We need the front and both sides of a hot-swap power module, 167.5 wide, 320 long (right side 327.5), indoors, 40,000 a year. Origin: lower left front corner; x right, y back, z up; mm. The right side steps in 3 at y=105–108. Lid, resting at z=106.5: M3 screws at (x,y) (5.5,15), (77,5.5), (152.5,5.5); right-hand hooks slide 3.5 forward at y=73, 157, 259.5. Floor tray: flush laps 14 high at y=9.5–42.5 and 67.5–100.5. 3.2 countersunk rivets each side, (y,z) (13.5,22), (13.5,72.5), (96,22), (96,72.5), (115,19), (312,14), (312,100). Front, (x,z): 76 fan bores (43.25,42.5), (124.25,42.5); M3 handle screws (88,53), (158,53), pulled 100 N; M3 stay (82.5,60); switch 13.6×9.2 (154,93.5); 3 mm lamps (120.5,91), (126.75,91), (133,91); inlet 27.3 wide, x=98, z=83 up; latch 15.4 wide, x=124.7, dipping to z=100. Right: ten spring-strip hook pairs, pitch 9.5, rows 9.8 apart, about (55,53.75), seat 0.7 deep. Left: M4 earth stud (40,93). No air hole over 12.

One sheet makes the face and both walls, so the front corners have no seams. Galvanised steel, 1 mm, suits a dry room without paint, and at 40,000 a year a progressive die pays.

The right wall's top edge turns in 6 mm. That stiffens it and gives the lid's hooks something to catch; three notches let them in. Where lid screws land, the lips are 10 mm wide with extruded collars, for 2 mm of M3 thread.

Over the fans I pierce 5.4 mm hexagons with 1 mm webs, about 71% open and far too small for a finger. Cells centred within 9 mm of the handle and stay screws are left out, so the pull goes into solid sheet.

The inlet and latch get notches open at the top: the inlet slides down into its own, and the latch's bottoms at z=100 as a stop. The relief of the lip to the right of the latch's notch runs 0.6 mm further left than the lip needs, into the notch. Otherwise a prong 0.6 mm wide and 2.5 mm high would be left between them, too thin to blank soundly in 1 mm sheet. The spring strip sits in a channel 0.7 mm deep with sloped walls. The lower edges are cut away for the tray's laps, with 0.5 mm of clearance.

The part in build123d (millimetres):

```python
"""Housing."""

from math import dist, radians, tan
from build123d import *

W, H, L, T = 167.5, 107.5, 320, 1  # one sheet thickness throughout, which is also the radius of the bends
TOP, PLAY = H - T, 0.1
STEP, STEP_Y = 3, 105  # the right wall steps in, which keys the module to its bay
REAR_W = W - STEP
RIGHT_END, HEEL_Z, HEEL_R = 327.5, 12.5, 7.5
MID_Y = 55  # middle of the laps and of the shielding strips
LAP_IN, LAP_OUT, LAP_H, LAP_R, LAP_GAP = 12.5, 45.5, 14, 2, 0.5
RIM, LIP = 6, 10  # turned-in edges, and the wider ones that take screws
TIE_X = (52, 72)  # the face's top edge is notched where the die's carrier is cut off
FACE_TABS, SIDE_TAB = [(4, 51, RIM - T), (73, 81.5, LIP), (134.5, 163.5, LIP)], 12  # from, to, depth
FOOT_GAP = (TIE_X[0], 88)  # the stay passes here on its way in
WALL_RIMS = [(W, 12, 101), (REAR_W, 111, 305)]
EDGE_TABS, EDGE_TAB, EDGE_NOTCH = [(W, 73), (REAR_W, 157), (REAR_W, 259.5)], (4.5, 6.3), (10.5, 3.5)
CORNER_SLOT = (3.2, 90, 97)
RIVET_HOLE = 3.3
RIVET_HEAD = 5.8
RIVET_CONE = 120
PLATE_RIVETS = [(y, z) for y in (13.5, 96) for z in (22, 72.5)]  # evenly placed
REAR_RIVETS = [(115, 19), (312, 14), (312, 100)]
SPARE_HOLES, SPARE_D = [(115, 84), (168, 7.5), (168, 99.5)], 3
M3 = 3
M3_CLEAR = 3.4
COLLAR = 1
FACE_SCREWS = [(5.5, 15), (77, 5.5), (152.5, 5.5)]
GRILLE, GRILLE_ROWS, GRILLE_Z = (5.4, 6.4, 5.55), 13, 43
GRILLES = [(41, 4, 78.5), (124, 85, 163.5)]  # middle, left edge, right edge
POST_LAND = 9
HOOK_PITCH = 9.5
SIDE_HOOKS = 10
SLOT, SLOT_OFF, CHANNEL_W, CHANNEL_H = (5.2, 1.5), 4.9, 13.5, 0.7
HANDLE_X = 88
HANDLE_SPAN = 70
HANDLE_Z = 53
POSTS = [(HANDLE_X, HANDLE_Z), (HANDLE_X + HANDLE_SPAN, HANDLE_Z)]
INLET_X = 98
INLET_Z = 93
INLET_BODY = (27.3, 20, 19)
SWITCH_X = 154
SWITCH_Z = 93.5
SWITCH_CUT = (13.6, 9.2)
LAMP_X = [120.5 + 6.25 * i for i in range(3)]
LAMP_Z = 91
LAMP_D = 3
STRAP_X = 82.5
STAY = (STRAP_X, 60)
LEAF_X = 124.7
LEAF_W = 15.4
NOTCH_Z = 100
STUD_AT = (40, 93)  # on the left wall
X, Y, Z = Vector(1, 0, 0), Vector(0, 1, 0), Vector(0, 0, 1)
CUT, UP = Mode.SUBTRACT, (Align.CENTER, Align.CENTER, Align.MIN)


def block(x, y, z, mode=Mode.ADD):
    """A box between limits."""
    with Locations((min(x), min(y), min(z))):
        Box(*[abs(b - a) for a, b in (x, y, z)], align=Align.MIN, mode=mode)


def about(middle, size):
    return middle - size / 2, middle + size / 2


def rod(at, way, d, length, mode=Mode.ADD):
    with Locations(Plane(at, z_dir=way)):
        Cylinder(d / 2, length, align=UP, mode=mode)


def section(path, t, radius):
    """Bent sheet, seen along its bends: the middle line with its inside radii, thickened."""
    with BuildSketch() as sketch:
        with BuildLine():
            FilletPolyline(*path, radius=[r + t / 2 for r in radius] if isinstance(radius, list) else radius + t / 2)
        trace(line_width=t)
    return sketch.sketch


def flange(corner, toward, parent, width, length, t=T, r=T, relief=0.5):
    """A flange and its reliefs. corner: middle of the outer corner; parent: the way into the sheet that it leaves."""
    plane = Plane(corner, x_dir=toward, z_dir=toward.cross(parent))
    with Locations(plane):
        block((0, t), (0, r + t + relief * t), about(0, width + 2 * t), CUT)
    extrude(plane * section([(t / 2, r + 2 * t), (t / 2, t / 2), (length, t / 2)], t, r), width / 2, plane.z_dir, both=True)


def dent(plane, length, width, r, depth):
    """An emboss with walls at 45 degrees, sunk into the sheet whose outer face is the plane."""
    with BuildSketch() as rim:
        RectangleRounded(length + 2 * depth, width + 2 * depth, r + depth)
    with BuildSketch() as floor:
        RectangleRounded(length, width, r)
    for lower, mode in ((T, Mode.ADD), (0, CUT)):
        loft([plane.offset(-lower) * rim.face(), plane.offset(-lower - depth) * floor.face()], ruled=True, mode=mode)


def channel_size(hooks):
    return (hooks - 1) * HOOK_PITCH + SLOT[0] + 3, CHANNEL_W, 0.75, CHANNEL_H


def hook_slots(hooks):
    with BuildSketch() as slots:
        with GridLocations(HOOK_PITCH, 2 * SLOT_OFF, hooks, 2):
            Rectangle(*SLOT)
    return slots.faces()


def countersink(at, way, head, hole, t=T, cone=90):
    rod(at, way, hole, t, CUT)
    with Locations(Plane(at, z_dir=way)):
        Cone(head / 2, hole / 2, (head - hole) / 2 / tan(radians(cone / 2)), align=UP, mode=CUT)


def collar(at, way):
    """An extruded hole, tapped M3."""
    rod(at, way, M3 + T, T + COLLAR)
    rod(at, way, M3, T + COLLAR, CUT)


def cells(vent, x, y, counts):
    """Middles of staggered rows of hexagons, from the row at y upward."""
    return [(x + (i - (n - 1) / 2) * vent[1], y + row * vent[2]) for row, n in enumerate(counts) for i in range(n)]


def honeycomb(vent, places, left, right):
    """Hexagons at the places, clipped to the field's left and right edge."""
    with BuildSketch() as cell:
        RegularPolygon(vent[0] / 2, 6, major_radius=False, rotation=30)
    field = Pos((left + right) / 2, 0) * Face.make_rect(right - left, 2 * L)
    whole = [(x, Pos(x, y) * cell.face()) for x, y in places]
    return [face if left <= x - vent[0] / 2 and x + vent[0] / 2 <= right else (face & field).face() for x, face in whole]


def pierce(plane, faces):
    extrude([plane * face for face in faces], 3 * T, -plane.z_dir, clean=False, mode=CUT)


def both_walls(places, inset=0):
    """Where holes lie in the two side walls, with the way inward."""
    return [(Vector(x, y, z) + way * inset, way) for y, z in places for x, way in ((0, X), (W if y < STEP_Y else REAR_W, -X))]


SIDE_SEAT = Plane((W, MID_Y, H / 2), x_dir=Z, z_dir=X)

with BuildPart() as housing:
    m = T / 2
    extrude(section([(m, L), (m, m), (W - m, m), (W - m, STEP_Y), (REAR_W - m, STEP_Y + STEP), (REAR_W - m, RIGHT_END)], T, T), TOP, Z)
    block((REAR_W - T, REAR_W), (L + 2, RIGHT_END), (0, HEEL_Z), CUT)
    fillet(housing.edges().filter_by(Axis.X).filter_by_position(Axis.Y, L + 1, L + 3).sort_by(Axis.Z)[0], HEEL_R)
    with BuildSketch(Plane.YZ):
        with Locations([(MID_Y + s * (LAP_IN + LAP_OUT) / 2, 0) for s in (-1, 1)]):
            RectangleRounded(LAP_OUT - LAP_IN + 2 * LAP_GAP, 2 * (LAP_H + LAP_GAP), LAP_R + LAP_GAP)
        with Locations((MID_Y, 0)):
            Rectangle(2 * LAP_IN, 2 * (2 * T + LAP_GAP))
    extrude(amount=W, dir=X, mode=CUT)
    for x, start, end in WALL_RIMS:
        flange((x, (start + end) / 2, TOP), -X, -Z, end - start, RIM)
    for x, y in EDGE_TABS:
        start = y - EDGE_TAB[0] / 2 - 2 * PLAY
        block((x - RIM, x), (start, start + EDGE_NOTCH[0]), (H - EDGE_NOTCH[1], H), CUT)
    block((W - 2 * T, W), (0, CORNER_SLOT[0]), CORNER_SLOT[1:], CUT)
    for left, right, depth in FACE_TABS:
        flange(((left + right) / 2, 0, TOP), Y, -Z, right - left, depth)
    flange((0, FACE_SCREWS[0][1], TOP), X, -Z, SIDE_TAB, LIP)
    for left, right in ((4 * T, FOOT_GAP[0]), (FOOT_GAP[1], W - 4 * T)):
        flange(((left + right) / 2, 0, 0), Y, Z, right - left, RIM)
    block(TIE_X, (0, T), (TOP - 1.5, TOP), CUT)
    block(about(INLET_X, INLET_BODY[0] + 2 * PLAY), (0, T), (INLET_Z - INLET_BODY[1] / 2, TOP), CUT)
    block(about(LEAF_X, LEAF_W + T), (0, T), (NOTCH_Z, TOP), CUT)
    block((LEAF_X, FACE_TABS[-1][0] - T), (0, T), (TOP - 2.5 * T, TOP), CUT)  # the lip's relief runs on into the notch, so no thin prong is left
    block(about(SWITCH_X, SWITCH_CUT[0]), (0, T), about(SWITCH_Z, SWITCH_CUT[1]), CUT)
    dent(SIDE_SEAT, *channel_size(SIDE_HOOKS))
    pierce(SIDE_SEAT, hook_slots(SIDE_HOOKS))
    for x, y in FACE_SCREWS:
        collar((x, y, TOP), -Z)
    for at, way in both_walls(PLATE_RIVETS + REAR_RIVETS):
        countersink(at, way, RIVET_HEAD, RIVET_HOLE, cone=RIVET_CONE)
    for y, z in SPARE_HOLES:
        rod((REAR_W, y, z), -X, SPARE_D, T, CUT)
    rod((0, *STUD_AT), X, 4, T, CUT)
    for x, z, d in [(*p, M3_CLEAR) for p in [*POSTS, STAY]] + [(x, LAMP_Z, LAMP_D + 0.6) for x in LAMP_X]:
        rod((x, 0, z), Y, d, T, CUT)
    counts = [min(10 + min(row, GRILLE_ROWS - 1 - row), 12 + row % 2) for row in range(GRILLE_ROWS)]
    holes = []
    for middle, left, right in GRILLES:
        places = cells(GRILLE, middle, GRILLE_Z - GRILLE_ROWS // 2 * GRILLE[2], counts)
        places = [(x, z) for x, z in places if all(dist((x, z), post) > POST_LAND for post in [*POSTS, STAY])]
        holes += honeycomb(GRILLE, places, left, right)
    pierce(Plane.XZ.offset(T), holes)

result = housing.part
```
